A small guided air cylinder slides a hard steel pin, 8 mm in diameter, into a queue of rotors to hold them back. This piece carries the pin on the cylinder's front plate.

Take the middle of that plate's face as datum, x to the right and y up. The plate is 56 x 22 mm, with M4 threads at x = ±24, y = ±7. The pin runs parallel to the stroke at x = -42.1, y = 18.1. It must be adjustable along x, by 0.5 mm to the left and 1.5 mm to the right. A fixed sheet cover stands to the left, with its face at x = -49, and the table's top lies at y = -13. A rotor that slides down an empty track strikes it from the left, with about 13 N m at its root. Twenty are made in a year.

The pin stands outside the cylinder's plate, so the piece is a flat blade with a lug along its left end, which rises above the blade to y = 25. The blade is 8 mm thick. A seat only that deep would see four times the pressure from the blow, so the lug stands back beside the cylinder's plate and is 16 mm deep. Over that length 13 N m press on the seat's ends with 6 x 13,000 / (8 x 16²) = 38 N/mm².

The lug's right side is at x = -34, which keeps it at least 4.5 mm clear of the plate's edge in every setting. Its left side is at x = -48, 1 mm from the cover, or 0.5 mm in the leftmost setting. Only 1.9 mm of metal remain to the left of the pin, so I use S235. It is milled from one block, and the seat is reamed to 7.98 mm for a press fit.

Four slots, 4.5 mm wide with 2 mm of travel, take the M4 screws. They are cut 0.5 mm to the left of the threads, which splits the travel into 0.5 and 1.5 mm.

The part in CadQuery (millimetres):

```python
"""Stop blade. Its slots set the pin against the second core. The lug stands back beside the cylinder's plate."""

import math

import cadquery as cq

CLEARANCE = {3: 3.4, 4: 4.5, 5: 5.5, 6: 6.6, 8: 9, 10: 11}
LEAD_IN = 0.5
FRAME_Z, FRAME_H = 95, 770
FRAME_TOP = FRAME_Z + FRAME_H
TABLE_T = 15
TABLE_Z = FRAME_TOP + TABLE_T
LINE_Y, WORK_Z = -200, 920  # the rotors' path
CORE_D = 43
WHEEL_X = 360
GUIDED = {12: (58, 26, 29, 8, 20.5, 11.5, (24, 7), 4), 16: (64, 30, 33, 10, 23, 12, (27, 8), 4), 20: (83, 36, 37, 12, 27, 14, (35, 9), 5),
          25: (93, 42, 38, 16, 32, 17, (39, 13), 6)}
TOOL_FACE = 13
TRAVERSE = 125
STOP_AT = (-468, 128)
BLADE_T = 8
STOP_PIN_D = 8
STOP_LUG_T, STOP_SET = 16, (-0.5, 1.5)  # the lug that holds the pin; how far the blade can be set along x
TRACK_SLOPE = 10
QUEUE = [0] + [-k * CORE_D - 2 for k in range(1, 11)]  # the feed stop holds the others clear of the first
STOP_PIN_REACH = (CORE_D + STOP_PIN_D) / 2
STOP_PIN_AT = (QUEUE[1] + STOP_PIN_REACH * math.cos(math.radians(31)), 0, -STOP_PIN_REACH * math.sin(math.radians(31)))  # under the second core
TRACK = cq.Location((-WHEEL_X - TRAVERSE, LINE_Y, WORK_Z), (0, 1, 0), TRACK_SLOPE)

FEED_STOP = cq.Plane(
    origin=(STOP_AT[0], LINE_Y + STOP_AT[1] + TOOL_FACE, GUIDED[12][1] / 2),
    xDir=(1, 0, 0),
    normal=(0, -1, 0),
)
STOP_PIN_SEAT = FEED_STOP.toLocalCoords(
    cq.Vector(*(TRACK * cq.Location(STOP_PIN_AT)).toTuple()[0]) - cq.Vector(0, 0, TABLE_Z)
)
STOP_LUG_X = (round(STOP_PIN_SEAT.x - 6), round(STOP_PIN_SEAT.x + 8))


def plate_holes(bore):
    x, y = GUIDED[bore][6]
    return [(i, j) for i in (-x, x) for j in (-y, y)]


x, y = STOP_PIN_SEAT.x, STOP_PIN_SEAT.y
(left, right), top = STOP_LUG_X, round(y + 7)
pin_seat_d = STOP_PIN_D - 0.02

blade = (
    cq.Workplane("XY", origin=(0, 0, BLADE_T))
    .polyline([(left, -12), (29, -12), (29, 12), (right, 12), (right, top), (left, top)])
    .close()
    .extrude(-STOP_LUG_T)
    .edges("|Z and (<X or >Y)")
    .fillet(3)
    .edges(cq.selectors.NearestToPointSelector((right, 12, BLADE_T - STOP_LUG_T / 2)))
    .fillet(5.5)
)

# the blade is thinner than the lug
blade = blade.cut(
    cq.Workplane("XY", origin=(0, 0, -STOP_LUG_T))
    .box(2 * abs(right), 2 * top, STOP_LUG_T, centered=(True, True, False))
)

blade = (
    blade.pushPoints([(i - sum(STOP_SET) / 2, j) for i, j in plate_holes(12)])
    .slot2D(STOP_SET[1] - STOP_SET[0] + CLEARANCE[4], CLEARANCE[4])
    .cutBlind(-BLADE_T)
)

# reamed seat with a lead-in
blade = blade.pushPoints([(x, y)]).cskHole(pin_seat_d, pin_seat_d + 2 * LEAD_IN, 90)

result = blade
```
